- Running surface of a small driven wheel on a welding tractor; four to a machine, so 1,200 a year.
- Wheel hub: aluminium, rim 40 mm in diameter and 16 mm wide.
- The axle must stand 25 mm above the work plate.
- Room round the wheel: the chassis is 27 mm above the axle's centre and 28.5 mm away to the side.
- Load: up to 120 N on one wheel, with 70 N of drive force at the plate, at 7 rpm.
- It must not creep round the rim.
- Steel plate to 60 °C, with oil, grit and spatter.

Grip on oily, warm plate calls for NBR, which stands oil and 60 °C. A ring stretched over the rim could creep under drive, so the rubber is vulcanised onto the hub in a two-part mould. At 70 N on the plate the bond sees 70 × 25 / 20 = 88 N over π × 40 × 15 = 1,885 mm², about 0.05 MPa.

The 40 mm rim and the 25 mm axle height give a 50 mm tyre with 5 mm of rubber. That leaves 2 mm below the chassis.

The tyre is 15 mm wide on a 16 mm rim. Half a millimetre of metal stays bare on each side, which keeps the rubber off the rim's edges. The outer edges have a 1.5 mm radius, so they do not tear on weld beads. The tread is plain: 1,200 a year come from one simple cavity, and there are no grooves to hold grit.

The model, in OpenSCAD:

```openscad
// Tyre.

$fn = 96;

WHEEL_D = 50;
WHEEL_W = 16;
RIM_D = 40;
TYRE_INSET = 0.5;
TYRE_EDGE = 1.5;

// Half section (radius, z), its outer corners rounded.
module section() {
    width = WHEEL_W - 2 * TYRE_INSET;
    depth = (WHEEL_D - RIM_D) / 2;

    translate([RIM_D / 2, TYRE_INSET]) {
        square([depth - TYRE_EDGE, width]);
        hull()
            for (y = [TYRE_EDGE, width - TYRE_EDGE])
                translate([depth - TYRE_EDGE, y])
                    circle(TYRE_EDGE);
    }
}

rotate_extrude()
    section();
```
